- Closes the open front of a small hose pump on a spraying drone; taken off to change the tube.
- Datum: the housing's rim at z = 0, shaft axis at x = y = 0, z outward.
- The housing is round, 27 mm inside radius, with a straight neck of the same width down to y = −38 inside. Its wall is about 3 mm.
- Screw bosses for 2.9 mm tapping screws: (0, 32), (±32, −16).
- Rotor hub ends at z = −1.2 and isn't fixed on its shaft; allow it under 0.5 mm of play. Its arms reach a radius of 22.
- Rollers end at z = −4.4 and reach a radius of 24.5. Keep the squeezed tube from creeping outward past z = −3.8.
- Two slots in the neck's end wall at x = ±22.2, 8 mm wide at the rim, hold hose fittings. Each fitting's neck has its top at z = −8.65 and must not lift.
- Greased inside, pesticide and water outside. 20,000 a year.

Besides closing the pump, this lid has to hold three things down: rotor, tube and hose fittings. I mould all three stops onto a 2.5 mm plate, so a tube change involves three screws and no separate retainers.

- Rotor: a small ring, 0.9 mm deep, stands over the hub and leaves it 0.3 mm of play.
- Tube: a rim from 23.5 to 26 mm radius reaches z = −3.8. It passes outside the rotor's arms by 1.5 mm and stops 0.6 mm short of the rollers.
- Fittings: two tongues, 7.2 mm wide, fill the slots down to z = −8.6 and trap the necks with 0.05 mm to spare.

The plate follows the housing's outline, with round ears at the screws. Glass-filled nylon stays flat under the screws and stands the spray. All the stops point the same way and taper, so the injection mould opens straight, without slides.

The part in build123d (millimetres):

```python
"""Pump cover."""

import math
from build123d import *

DRAFT = 1.5
RACE_R, PUMP_WALL, PUMP_DEEP, PUMP_NECK = 27, 2.5, 28, 38
TRACK_WIDE, TRACK_DEEP = 16.8, 3.5  # a ledge in the housing and a rim on the cover keep the flattened tube under the rollers
HOSE_D = 9.6
CARRIER_Z = 4.8
CARRIER_T = 3
CARRIER_GAP = 16
PUMP_SCREWS = [(0, 32), (32, -16), (-32, -16)]
CUT = Mode.SUBTRACT


def lean(depth, angle=DRAFT):
    return abs(depth) * math.tan(math.radians(angle))


def oblong(x0, x1, y0, y1, corner=0):
    if not corner:
        return [(x0, y0), (x1, y0), (x1, y1), (x0, y1)]
    c = corner
    return [(x0 + c, y0), (x1 - c, y0), (x1, y0 + c), (x1, y1 - c), (x1 - c, y1), (x0 + c, y1), (x0, y1 - c), (x0, y0 + c)]


def inset(points, by):
    """The outline with its edges moved inward, by one distance or by one for each edge."""
    edges = list(zip(points, [*points[1:], points[0]]))
    way = math.copysign(1, sum(a[0] * b[1] - a[1] * b[0] for a, b in edges))
    lines = []
    for (a, b), d in zip(edges, by if isinstance(by, list) else [by] * len(edges)):
        nx, ny = (way * v / math.dist(a, b) for v in (a[1] - b[1], b[0] - a[0]))
        lines.append((nx, ny, nx * a[0] + ny * a[1] + d))
    return [((c * q - b * r) / (a * q - b * p), (a * r - c * p) / (a * q - b * p)) for (a, b, c), (p, q, r) in zip([lines[-1], *lines], lines)]


def rim(points, z, on=Plane.XY, radius=0):
    """A closed outline at height z of a plane, its corners rounded to radius."""
    wire = Wire.make_polygon([(x, y, 0) for x, y in points])
    if radius:
        wire = Face(wire).fillet_2d(radius, wire.vertices()).outer_wire()
    return wire.moved(on.location * Pos(0, 0, z))


def stack(*levels, on=Plane.XY):
    """A faceted solid through (height, outline) or (height, outline, corner radius) levels."""
    return Solid.make_loft([rim(level[1], level[0], on, *level[2:]) for level in levels], ruled=True)


def prism(points, z0, z1, draft=0, radius=0, on=Plane.XY):
    """An outline extruded from z0 to z1; with draft it narrows on the way."""
    start = Face(rim(points, z0, on, radius))
    if not draft:
        return Solid.extrude(start, on.z_dir * (z1 - z0))
    if not radius:
        return stack((z0, points), (z1, inset(points, lean(z1 - z0, draft))), on=on)
    return extrude(start, abs(z1 - z0), on.z_dir * (z1 - z0), taper=draft, mode=Mode.PRIVATE).solid()


def turned(profile, on=Plane.XY):
    """A (radius, z) profile revolved about the plane's normal."""
    return Solid.revolve(Face(Wire.make_polygon([(r, 0, z) for r, z in profile])), 360, Axis.Z).moved(on.location)


PORT_X, HOSE_Z = RACE_R - HOSE_D / 2, CARRIER_Z + CARRIER_T + CARRIER_GAP / 2


def pump_outline(grown):
    with BuildSketch() as outline:
        Circle(RACE_R + grown)
        with Locations((0, -(PUMP_NECK + grown) / 2)):
            Rectangle(2 * (RACE_R + grown), PUMP_NECK + grown)
    return outline.sketch


inner, tip = RACE_R - TRACK_DEEP, HOSE_Z + TRACK_WIDE / 2 - PUMP_DEEP
with BuildPart() as cover:
    with BuildSketch():
        add(pump_outline(PUMP_WALL + 0.3))
        with Locations(*PUMP_SCREWS):
            Circle(3.8)
            Circle(1.6, mode=CUT)
    extrude(amount=PUMP_WALL)
    add(turned([(15, PUMP_WALL), (17, PUMP_WALL), (16.7, PUMP_WALL + 1.2), (15.3, PUMP_WALL + 1.2)]))
    add(turned([(5.4, 0), (7, 0), (6.9, -0.9), (5.5, -0.9)]))  # keeps the rotor on its shaft
    add(turned([(inner, 0), (inner + PUMP_WALL, 0), (inner + PUMP_WALL - 0.1, tip), (inner + 0.1, tip)]))  # the track's outer side
    for s in (1, -1):  # tongues that close the ports over the hose tails
        add(prism(oblong(s * PORT_X - 3.6, s * PORT_X + 3.6, -PUMP_NECK - PUMP_WALL - 0.2, -PUMP_NECK - 0.3), 0, HOSE_Z + 3.6 - PUMP_DEEP, 1))

result = cover.part
```
